In a camera's bending drive, two wires pull against each other. One winds on a bobbin, the other on the drum you design. Turning drum against bobbin sets both wires to 15 N, after which an M1.6 set screw in the bobbin locks them.

All distances run along the motor's axis from its mounting face. A 4 mm hub passes through, with a collar that ends at 3.1 mm. The bobbin starts at 4.9 mm with a socket 6.66 mm across and 2.2 mm deep; the set screw points inward at 6.2 mm. Your wire arrives at 4.0 mm. It is 0.36 mm thick and should wind at 2.75 mm radius, as it lies that far off the bending section's axis. Its crimped end is 1.4 mm across and 2 mm long.

The wire pulls with up to 51 N, and when idle it may go slack by 1.1 mm. A unit has two drives, which wind in opposite senses. That makes 40,000 drums a year.

Small hooks, a narrow groove and 40,000 pieces a year point to metal injection moulding. I choose 316 stainless, which carries the crimped end's load on very small sections.

The wire lies in a groove 0.7 mm wide and 2.2 mm deep, under a 9.6 mm rim. That is twice the 1.1 mm of slack, so a loose turn stays in. A horn on the rim has a pocket on each side for the crimped end, roofed by a hook that reaches 1.3 mm, again more than the slack. Only one pocket is used in each drive, but with two the same drum serves both winding senses.

A 6.6 mm boss enters the bobbin's socket and gives the set screw its seat. Setting 15 N takes 15 x 2.75 = 41 N mm of turning. The bore is 4.15 mm, loose on the hub, so the screw cannot pinch it.

The weak spot is the lock: at 51 N the screw must hold 140 N mm, or 42 N at the boss's surface. That has to be tested.

The part in FreeCAD (millimetres):

```python
"""Set drum. About y, which points away from the motor; y = 0 lies 5.5 mm from the motor's mounting face. It winds the outer wire of a pair. Turned against the bobbin with 0.04 N m, it sets both wires to 15 N; the set screw then locks it."""

import math
import FreeCAD as App
import Part
from FreeCAD import Vector

TRACK_Y, TRACK_W = (-1.5, 2.7), 0.7  # wire grooves of set drum and bobbin
DRUM_Y, DRUM_BOSS = (-2.4, -0.65, 1.55), 6.6  # set drum: its end, its shoulder and the end of its boss
RIM_D = 10.6
FLANGE_D = 9.6
HORN_W = 3.2
HORN_HOOK = 1.3  # reaches over a wire's stopper, further than the wire ever goes slack
HUB_D = 4
WIRE_D = 0.36
WIRE_R = 2.75
STOPPER_D = 1.4


def turned(profile):
    """Revolves the outline (radius, height) about y."""
    points = [Vector(0, h, r) for r, h in profile]
    outline = Part.makePolygon(points + points[:1])
    return Part.Face(outline).revolve(Vector(0, 0, 0), Vector(0, 1, 0), 360)


def bore(d, mouth, floor, lead_in=0.3):
    """A hole of diameter d, with a chamfered mouth."""
    r, step = d / 2, math.copysign(lead_in, floor - mouth)
    return turned([(0, mouth), (r + lead_in, mouth), (r, mouth + step), (r, floor), (0, floor)])


def block(xs, ys, zs):
    size = [abs(b - a) for a, b in (xs, ys, zs)]
    return Part.makeBox(*size, Vector(min(xs), min(ys), min(zs)))


def both(half):
    return -half, half


DRUM_R = WIRE_R - WIRE_D / 2


def horn(body, ys):
    """Leaves a hooked horn at +z, slotted by the groove. A wire's stopper is drawn into the pocket on either side of it, and bonded there."""
    floor, roof = (WIRE_R + z for z in both(STOPPER_D / 2 + 0.05))
    for side in (-1, 1):
        body = body.cut(block((side * HORN_W / 2, side * RIM_D), ys, (floor, roof)))
        body = body.cut(block((side * (HORN_W / 2 + HORN_HOOK), side * RIM_D), ys, (floor, RIM_D)))
    return body


(end, shoulder, top), r, boss_r = DRUM_Y, FLANGE_D / 2, DRUM_BOSS / 2
near, far = (TRACK_Y[0] + y for y in both(TRACK_W / 2))
drum = turned([(0, end), (r, end), (r, near - 0.05), (DRUM_R, near), (DRUM_R, far), (r, far + 0.05), (r, shoulder), (boss_r, shoulder), (boss_r, top - 0.2), (boss_r - 0.2, top), (0, top)])
drum = horn(drum, (end, shoulder))
drum = drum.cut(bore(HUB_D + 0.15, end, top, 0.1))  # loose, so that the set screw cannot pinch the hub

result = drum.removeSplitter()
Part.show(result)
```
